Design the lower bearing for a servo's output spindle, which is ground to 1.67 mm and swings through 220° at up to 100 rpm in grease. It sits in a plastic deck with a 3 mm hole, entered from below, which may be opened to 4.5 mm near its lower face. Take that lower face as z = 0: a sensor body lies directly beneath, the deck's top is at z = 2.05, and a gear wheel sweeps over at z = 2.2. Side load at stall is 42 N. The shop's smallest reamer is 2 mm, and 100,000 are needed a year.

At 42 N on a 1.67 mm spindle, length matters: 1.7 mm of plain bore gives 42 / (1.67 × 1.7) = 15 MPa, fine for greased brass at this speed. The bush is 1.9 mm long in all, which keeps it between sensor and wheel.

It is turned from C360 bar, drilled and parted off in one holding. The 1.7 mm bore is too small for the reamers, so a broach sizes it, leaving 0.03 mm of play.

The body is 3.03 mm across, a light 0.03 mm press into the deck. A flange 4 mm across and 0.4 mm thick stops it at a set height, and keeps the press from pushing it through toward the wheel. The upper end has a 0.3 mm taper outside for pressing in, and a 0.2 mm chamfer in the bore, where the spindle enters from above.

CAD program (CadQuery, mm):

```python
"""Spindle bush. The output's lower bearing, pressed into the deck from below up to its flange.
Here z = 0 is the bush's own lower face, which sits 0.05 mm above the deck's, clear of the sensor."""

import cadquery as cq

BUSH_PRESS = 0.03
CHAMFER, LEAD_IN = 0.1, 0.3
SPINDLE_BORE = 1.7  # 0.03 over the ground spindle
SPINDLE_SEAT_D, SPINDLE_BUSH_L, FLANGE_D, FLANGE_T = 3, 1.9, 4, 0.4

outer_r, bore_r = (SPINDLE_SEAT_D + BUSH_PRESS) / 2, SPINDLE_BORE / 2
bush = (
    cq.Workplane("XZ")
    .polyline([
        (bore_r, 0),
        (FLANGE_D / 2, 0),
        (FLANGE_D / 2, FLANGE_T),
        (outer_r, FLANGE_T),
        (outer_r, SPINDLE_BUSH_L - LEAD_IN),
        (outer_r - CHAMFER, SPINDLE_BUSH_L),
        (bore_r + 2 * CHAMFER, SPINDLE_BUSH_L),
        (bore_r, SPINDLE_BUSH_L - 2 * CHAMFER),
    ])
    .close()
    .revolve(360, (0, 0, 0), (0, 1, 0))
)

result = bush
```
